Design the bearing behind a rolling ball. The ball is steel, 6 mm in diameter, and supports the nose of a small maze robot. It should roll in any direction on a smooth floor at up to 0.7 m/s, not skid.

The ball's centre is 3 mm above the floor. It sits in a brass sleeve with a 6.2 mm bore, open at the top 10.5 mm above the floor, and the flat underside of a screwed cup lies over that bore, 13 mm above the floor. Your part fills the space between ball and cup and sets the ball's height. Normal load is only about 0.2 N, but a hand on the robot can make it 50 N. Dust gets in, so the part must lift out for cleaning. 300 a year.

A ball rolls only if it slips more easily on its seat than on the floor. Acetal on steel does that without grease, which would collect dust.

The seat is a loose plug 6.1 mm in diameter, 0.1 mm under the bore, so it slides out once the cup is off. It is turned from rod, and its working face is simply the point of a 118 degree drill, 5 mm wide at the mouth.

In that cone the ball touches a ring 3.1 mm in diameter. When the ball rolls, friction there acts 2.6 to 3 mm from its axis, hardly less than the floor's 3 mm, so it is the slippery acetal that lets it roll. The ring is 9.7 mm long, so 50 N comes to about 6 N per mm square to the cone, which acetal bears.

The length follows from the cone. With the ball on the floor its tip lies at 6.5 mm, the lower face at 5 mm and the top at 13 mm, so the plug is 8 mm long. A 0.3 mm chamfer helps it into the bore.

CAD program (build123d, mm):

```python
"""Ball seat. The ball slips more easily on this acetal cone than on the floor, so it rolls."""

import math
from build123d import *

DRILL_POINT = 118
CASTER_EDGE = 0.3
CUP_ROOF_Z = 13
BALL_D = 6
SEAT_D, SEAT_CONE_D = 6.1, 5
SEAT_TIP_Z = BALL_D / 2 * (1 + 1 / math.sin(math.radians(DRILL_POINT / 2)))


def point_length(d):
    return d / 2 / math.tan(math.radians(DRILL_POINT / 2))


SEAT_Z = SEAT_TIP_Z - point_length(SEAT_CONE_D)

with BuildPart() as seat:
    with BuildSketch(Plane.XZ):
        Polygon((0, SEAT_TIP_Z), (SEAT_CONE_D / 2, SEAT_Z), (SEAT_D / 2 - CASTER_EDGE, SEAT_Z), (SEAT_D / 2, SEAT_Z + CASTER_EDGE), (SEAT_D / 2, CUP_ROOF_Z), (0, CUP_ROOF_Z), align=None)
    revolve(axis=Axis.Z)

result = seat.part
```
